One bearing housing on our drum pedal stays empty until the buyer's model gets a second drive. Close it so that dirt stays out and it looks finished.

Measure from the housing's outer face. The bore is 22.2 mm there and narrows by 1° a side over its 28.5 mm length; it is open at both ends. An M3 set screw comes in radially 14.5 mm from the face and is there to hold your part. The part must come out again without damage to the bore, and shouldn't stand proud of the face.

It carries no load beyond the screw's tip and knocks in a hardware bag. We need 20,000 a year.

With no load to carry, this is a moulded ABS cup.

Its outside follows the bore's 1° taper, which is also the draft the mould needs. At 21.9 mm across the outer end it has 0.15 mm of play all round, so it slides in and out by hand and doesn't wedge in the taper when flush.

The cup is 22.5 mm long and sits flush with the face. That puts the set screw on its side wall, 8 mm from the closed inner end, which stiffens the wall there. Walls and floor are 2 mm, even enough to mould without sink marks. The open end faces outward.

The inner edge has R1.5 to lead it into the bore. The screw goes in dry, because thread locker can crack ABS.

The part in CadQuery (millimetres):

```python
"""Housing plug."""

from math import radians, sin
import cadquery as cq

CORE_DRAFT = 3
HOUSING_OUT = 70.5
PLUG_D = 21.9
PLUG_TAPER = 1
PLUG_X = 48
PLUG_WALL = 2


def pin_cone(d, depth, draft=CORE_DRAFT):
    """Radii and length of a drafted core pin or boss."""
    return d / 2, d / 2 - depth * sin(radians(draft)), depth


length = HOUSING_OUT - PLUG_X
plug = cq.Workplane(obj=cq.Solid.makeCone(*pin_cone(PLUG_D, length, PLUG_TAPER)))
plug = plug.edges(">Z").fillet(1.5)

core = cq.Workplane(
    obj=cq.Solid.makeCone(*pin_cone(PLUG_D - 2 * PLUG_WALL, length - PLUG_WALL, PLUG_TAPER))
)
core = core.edges(">Z").fillet(0.5)

result = plug.cut(core)
```
